The base frame of a benchtop glue dispenser needs a cross member that serves alike at front, middle and rear, 900 a year. Measure x from its middle, y inward from its outer face and z from its underside: it spans 691.4 mm between the side members and carries a 100 x 15 mm bed pad centred at y 12, z 105.3, with M5 screws at x ±18.5 and up to 250 N from table and work. It also takes M8 foot studs at x ±272, y 24.5; M4 tray screws at x ±150, y 30; and M4 panel screws at x 0 and ±271, z 9, and x ±100, z 85. Sockets, a fan and the panels' earth studs pass through at x 124 to 290 on both sides, z 14.5 to 90, and two 25 mm square wiring ducts at x ±45, z 14.5 to 39.5, with a 37 x 11 mm socket between them at z 21. In the middle place an M4 earth stud with a 9 mm flange is welded to the web's inner face at x -100, z 55.

The member must be stiff under the bed and open nearly everywhere else. I laser cut it from 2 mm DC01 and bend a C, 105.3 mm high with 50 mm flanges. One hole pattern covers all three places, so there is one piece to stock.

The side windows are 186 x 81 mm. The middle one is only 33 mm high, enough for the ducts and the socket, which leaves 58 mm of web above it where the bed presses. The pad's middle lies 12 mm from the web's face, so its load hardly bends the flange.

The upper flange keeps its full width only within 70 mm of the middle, then tapers to 20 mm, because nothing stands on it further out. Two 6.6 mm holes under the pad let the M5 tap run out. The upper panel screws go through the web 10 mm beside the side windows.

The part in OpenSCAD (millimetres):

```openscad
// Cross channel. Its underside lies at z 15 (FOOT_H), so z here is 15 more than in the brief; x and y are the same.

$fn = 96;

// clearance holes
CLEAR_4 = 4.5;
CLEAR_6 = 6.6;
CLEAR_8 = 9;

BASE_W = 700;
DECK = 140;
FOOT_H = 15;
SHELL_T = 1.5;
COVER_T = 1.2;
FRAME_T = 2;
NOTCH_R = 6;
SKIRT_GAP = 0.8;
FOOT_X = 272;
FOOT_Y = 34;
PANEL_Y = 8;
PANEL_SCREWS = [[-271, 24], [0, 24], [271, 24]];
REAR_PANEL_SCREWS = concat(PANEL_SCREWS, [[-100, 100], [100, 100]]);
FRAME_X = BASE_W / 2 - SHELL_T - SKIRT_GAP;  // outside of the side channels
FRAME_Y = PANEL_Y + SHELL_T;  // outside of the end channels
PLATE_T = 10;  // thickness of the bed
BED_Z = DECK - SHELL_T - COVER_T - PLATE_T;  // underside of the bed; a sheet of COVER_T lies between bed and deck
BED_PAD = [100, 15, 7];
CROSS_TOP = BED_Z - BED_PAD[2];
CROSS_FLANGE = 50;
CROSS_LIP = 20;
CROSS_SEAT = 70;
WINDOW_LOW = 29;  // the web stays deep under the bed
WINDOW_TOP = 110;
DUCT_WINDOW_TOP = 62;
CROSS_WINDOWS = [[-203, 186, WINDOW_TOP], [0, 180, DUCT_WINDOW_TOP], [203, 186, WINDOW_TOP]];
BED_SCREW_X = 18.5;  // each bed pad stands close by its channel's web
BED_SCREW_IN = 12;
TRAY_SCREW_X = 150;
TRAY_SCREW_IN = 30;

half = FRAME_X - FRAME_T;
t = FRAME_T;
eps = 0.01;

module rounded(size, r) {
    offset(r = r) offset(delta = -r) square(size);
}

// The section of the bent sheet, open towards +x, with inside radius t.
module section() {
    height = CROSS_TOP - FOOT_H;
    translate([0, FOOT_H])
        intersection() {
            square([CROSS_FLANGE, height]);
            difference() {
                rounded([2 * CROSS_FLANGE, height], 2 * t);
                translate([t, t])
                    rounded([2 * CROSS_FLANGE, height - 2 * t], t);
            }
        }
}

module upper_flange_cuts() {
    // the upper flange is wide only under the bed
    for (side = [0, 1])
        mirror([side, 0])
            polygon([
                [CROSS_SEAT - eps, CROSS_FLANGE + eps],
                [CROSS_SEAT + CROSS_FLANGE - CROSS_LIP, CROSS_LIP],
                [half + eps, CROSS_LIP],
                [half + eps, CROSS_FLANGE + eps]
            ]);
    // the tap runs out through these
    for (x = [-BED_SCREW_X, BED_SCREW_X])
        translate([x, BED_SCREW_IN]) circle(d = CLEAR_6);
}

module web_cuts() {
    for (w = CROSS_WINDOWS)
        translate([w[0] - w[1] / 2, WINDOW_LOW])
            rounded([w[1], w[2] - WINDOW_LOW], NOTCH_R);
    for (p = REAR_PANEL_SCREWS)
        translate(p) circle(d = CLEAR_4);
}

module lower_flange_cuts() {
    for (x = [-TRAY_SCREW_X, TRAY_SCREW_X])
        translate([x, TRAY_SCREW_IN]) circle(d = CLEAR_4);
    for (x = [-FOOT_X, FOOT_X])
        translate([x, FOOT_Y - FRAME_Y]) circle(d = CLEAR_8);
}

module channel() {
    difference() {
        rotate([90, 0, 90])
            linear_extrude(height = 2 * half, center = true) section();

        translate([0, 0, CROSS_TOP - t - eps])
            linear_extrude(height = t + 2 * eps) upper_flange_cuts();

        translate([0, t + eps, 0])
            rotate([90, 0, 0])
                linear_extrude(height = t + 2 * eps) web_cuts();

        translate([0, 0, FOOT_H - eps])
            linear_extrude(height = t + 2 * eps) lower_flange_cuts();
    }
}

channel();
```
